We need the fixed axle for a chain wheel on a lifting mast. Take the outer face of the outer support plate as datum, positive outward.

Two plates, each 12 thick with a 25 mm bore, stand 44 apart, so the inner one ends at -68. Between them the wheel runs on two ball bearings with 25 mm bores, whose middles lie 10 either side of the centre. A keeper plate, 5 thick, is screwed to the datum face. Its straight edge lies 8.7 from the axle's centre, and it must stop the axle from sliding and turning.

The wheel presses with up to 22 kN. With the mast lowered, a rail lies 12 behind the inner plate and a cover 29 outside the datum. With it raised for service, the cover is out of the way and there are 71 behind the plate. Fitters must get the axle out after years in service. Make it for 240 places a year.

Bending decides the material. Each bearing passes on 11 kN, 18 mm from the middle of its plate: 11,000 x 18 / 1,527 = 130 MPa. 42CrMo4 carries that with a wide margin. The pin is turned from bar and zinc plated.

At 24.96 in diameter it slides through plates and bearings by hand. It ends flush with the inner plate and stands 10 proud of the outer one, well inside the cover. There is no head, because the keeper does that job. A slot on one side, 5.5 wide and 4 deep, takes the keeper's edge, so the same cut stops both sliding and turning.

Even with the mast raised, the 71 mm behind it leave no room to swing a hammer. Its outer end therefore has an M8 thread, 16 deep, for a puller. Both ends have 1 mm chamfers to find the bearings.

The part in CadQuery (millimetres):

```python
"""Sheave pin."""

import cadquery as cq

SHEAVE_PIN_D = 25
HEAD_GAP = 44
HEAD_CHEEK_T = 12
KEEPER_T = 5
KEEPER_BITE = 4
PITCH = {3: 0.5, 4: 0.7, 5: 0.8, 6: 1, 8: 1.25, 10: 1.5, 12: 1.75, 16: 2}


def tapped(d, depth):
    """Blind threads: the thread at its major diameter, then the tap drill's run-out and point."""
    core, extra = d - PITCH[d], 3 * PITCH[d]
    return (
        cq.Workplane("XZ")
        .polyline([
            (0, 0),
            (d / 2, 0),
            (d / 2, -depth),
            (core / 2, -depth),
            (core / 2, -depth - extra),
            (0, -depth - extra - 0.3 * core),
        ])
        .close()
        .revolve(360, (0, 0), (0, 1))
    )


KEEPER_SLOT = (-0.2, KEEPER_T + 0.3)


def kept_pin(d, grip):
    """A headless pin. z = 0 is the face that its keeper is screwed to; the keeper lies in the slot."""
    r = (d - 0.04) / 2
    z0, z1 = KEEPER_SLOT
    slot = (
        cq.Workplane("XY")
        .box(2 * r, KEEPER_BITE - d / 2 + r + 1, z1 - z0, centered=False)
        .translate((-r, -r - 1, z0))
    )
    return (
        cq.Workplane("XY", origin=(0, 0, -grip))
        .circle(r)
        .extrude(grip + KEEPER_T + 5)
        .faces("<Z or >Z")
        .edges()
        .chamfer(1)
        .cut(slot)
    )


SHEAVE_PIN_GRIP, PULLER_THREAD = HEAD_GAP + 2 * HEAD_CHEEK_T, 16


def make_sheave_pin():
    """z = 0 is the outer cheek's face."""
    thread = tapped(8, PULLER_THREAD).translate((0, 0, KEEPER_T + 5))
    return kept_pin(SHEAVE_PIN_D, SHEAVE_PIN_GRIP).cut(thread)


result = make_sheave_pin()
```
